Design the rotating body of a gearless wheel motor for an indoor robot; 400 are needed a year. Measured outward from the tyre's middle plane, it holds a magnet ring of 120 mm outside diameter from -13 to +13 mm, a 35 by 10 mm ball bearing from +14 to +24 mm, and a solid tyre for a 136 mm rim, 40 mm wide between its side stops. A cover closes the inboard side at -20 mm and holds a second such bearing, centred at -18 mm: its 119.9 mm spigot with an O-ring enters by 6.5 mm, and six M4 screws on a 128 mm circle hold it. The standing coils reach +17 mm between radii of 36 and 51 mm, and the fixed axle ends at +24 mm. The wheel carries up to 300 N and passes 10 N m at peak, on floors that may be wet with disinfectant.

Every seat must run true to one axis, so I turn the shell from 6061-T6 aluminium and bore the magnet and bearing seats in one clamping. The outboard end stays closed, so no liquid can enter there and no second seal is needed.

The magnet ring slides into a 120 mm bore until it meets a ledge 4 mm wide. The bearing seat is 34.98 mm, tight on the outer ring, because that ring turns under the load. With the other bearing in the cover, 37 mm away, it takes about half of the 300 N.

A ring-shaped trough from 26 to 56 mm radius leaves 3 mm beyond the coils' ends and a 4 mm end wall. A low nose over the axle keeps 3.5 mm of metal there.

The rim is 8 mm thick, which leaves 2 mm on each side of the M4 threads. A 142 mm flange stops the tyre outboard. The bore's mouth has a slim taper to lead the O-ring in.

The model, in build123d:

```python
"""Motor shell."""

import math
from build123d import *

CORE = {4: 3.3, 6: 5}  # tap drills
CORE_PAST = 3  # of a blind thread's end
RIM_D, FLANGE_D, SHELL_HALF, FLANGE_T = 136, 142, 20, 4
MAGNET_RING_D = 120
MAGNET_HALF = 13
SHELL_RELIEF_D = 112
BEARING_D = 35
BEARING_W = 10
OUTER_BEARING_Z = 14
BOSS_D = 44
NOSE_D = 48
NOSE_Z = 29
SEAL_D = 30
COVER_SCREW_R, COVER_SCREWS, COVER_TAP = 64, 6, 10
LEAD = 0.5  # lead-in chamfer
OVER = Rot(180, 0, 0)


def tan(degrees):
    return math.tan(math.radians(degrees))


def polar(r, degrees):
    return r * math.cos(math.radians(degrees)), r * math.sin(math.radians(degrees))


def circle_of(r, count, start=0):
    return [polar(r, start + 360 * k / count) for k in range(count)]


def below(points, z):
    return [Pos(x, y, z) * OVER for x, y in points]


WHEEL_SCREWS = circle_of(COVER_SCREW_R, COVER_SCREWS)
OUTER_BEARING_TOP = OUTER_BEARING_Z + BEARING_W
SHELL_BACK = SHELL_HALF + FLANGE_T
BEARING_R = BEARING_D / 2 - 0.01
SHELL_RIM = [(RIM_D / 2 - 1, -SHELL_HALF), (RIM_D / 2, 1 - SHELL_HALF), (RIM_D / 2, SHELL_HALF), (FLANGE_D / 2, SHELL_HALF)]
SHELL_FACE = [(NOSE_D / 2 - 3, NOSE_Z), (NOSE_D / 2, SHELL_BACK), (FLANGE_D / 2 - LEAD, SHELL_BACK), (FLANGE_D / 2, SHELL_BACK - LEAD)]
SHELL_ROOM = [(MAGNET_RING_D / 2 + LEAD, -SHELL_HALF), (MAGNET_RING_D / 2, 1.5 - SHELL_HALF), (MAGNET_RING_D / 2, MAGNET_HALF), (SHELL_RELIEF_D / 2, MAGNET_HALF), (SHELL_RELIEF_D / 2, OUTER_BEARING_Z), (BEARING_R + LEAD, OUTER_BEARING_Z),
              (BEARING_R, OUTER_BEARING_Z + LEAD), (BEARING_R, OUTER_BEARING_TOP), (SEAL_D / 2, OUTER_BEARING_TOP), (SEAL_D / 2, OUTER_BEARING_TOP + 1.5)]
SHELL_TROUGH = (BOSS_D / 2 + 4, SHELL_RELIEF_D / 2, OUTER_BEARING_Z, SHELL_HALF)  # room for the coils: radii, then heights


def turned(*points):
    """A half section turned about z."""
    with BuildPart(mode=Mode.PRIVATE) as solid:
        with BuildSketch(Plane.XZ):
            Polygon(*points, align=None)
        revolve(axis=Axis.Z)
    return solid.part


def tube(outer, inner, z0, z1):
    return turned((inner / 2, z0), (outer / 2, z0), (outer / 2, z1), (inner / 2, z1))


def blind_thread(places, d, depth):
    """Threads that run down the z of their places, each with its core hole and drill point."""
    r, end = CORE[d] / 2, -depth - CORE_PAST
    with BuildPart(mode=Mode.PRIVATE) as holes:
        with Locations(*places):
            add(turned((0, 0), (d / 2, 0), (d / 2, -depth), (r, -depth), (r, end), (0, end - r / tan(59))))
    return holes.part


with BuildPart() as shell:
    add(turned(*SHELL_RIM, *SHELL_FACE[::-1], (0, NOSE_Z), (0, SHELL_ROOM[-1][1]), *SHELL_ROOM[::-1]))
    add(tube(2 * SHELL_TROUGH[1], 2 * SHELL_TROUGH[0], *SHELL_TROUGH[2:]), mode=Mode.SUBTRACT)
    add(blind_thread(below(WHEEL_SCREWS, -SHELL_HALF), 4, COVER_TAP), mode=Mode.SUBTRACT)

result = shell.part
```
